Under a carton conveyor, the drive is hidden behind a sheet guard that fitters take off from outside. Two legs carry both the conveyor and this guard; this is one of them, and 120 are needed a year. It fills the height from 92 to 475 mm over the floor, between two end plates 50 mm wide. The guard's M5 screws enter its outer face on the centre line, at 285 and 439 mm over the floor, and the inside can't be reached once the ends are closed. On the inner face a 40 mm wide cross tie is joined, with its top at 256 mm. The load is up to 400 N downward, and the hall is cleaned damp.

The leg is a 383 mm length of square tube, 50 × 50 × 2.5 mm, in 304. It matches the end plates, and between the rounded corners each face is flat over 40 mm, just the width of the tie. At 400 N over 459 mm² the stress is under 1 MPa, so strength sets nothing.

The guard's screws do set something. A 2.5 mm wall holds only three turns of an M5 thread, and a nut can't be held inside a closed tube. So the outer wall has two 7 mm holes for blind rivet nuts, which are set from outside and grip sheet up to 3 mm thick.

Measured from the lower end, the holes lie at 285 − 92 = 193 mm and 439 − 92 = 347 mm. They go through one wall only.

The part in OpenSCAD (millimetres):

```openscad
// Guard leg.

$fn = 96;
eps = 0.01;

PLUG_T = 12;
CARTON_LOW = 481;
LEG = 50;
LEG_WALL = 2.5;
LEG_Z = 80;
LEG_CAP = [100, 50, 6];
GUARD_SCREW_Z = [285, 439];
RIVET_HOLE = 7;

leg_length = CARTON_LOW - LEG_CAP[2] - LEG_Z - PLUG_T;


// Holes from these points along +y.
module cross_drill(d, starts, depth) {
    for (start = starts)
        translate(start)
            rotate([-90, 0, 0])
                translate([0, 0, -eps])
                    cylinder(d = d, h = depth + 2 * eps);
}

module rounded_rectangle(w, h, r) {
    offset(r = r)
        square([w - 2 * r, h - 2 * r], center = true);
}

// Rectangular tube from z = 0 up.
module box_tube(w, h, wall, length) {
    linear_extrude(height = length)
        difference() {
            rounded_rectangle(w, h, 2 * wall);
            rounded_rectangle(w - 2 * wall, h - 2 * wall, wall);
        }
}

module carton_leg() {
    box_tube(LEG, LEG, LEG_WALL, leg_length);
}


difference() {
    carton_leg();
    cross_drill(RIVET_HOLE, [for (z = GUARD_SCREW_Z) [0, -LEG / 2, z - LEG_Z - PLUG_T]], LEG_WALL);
}
```
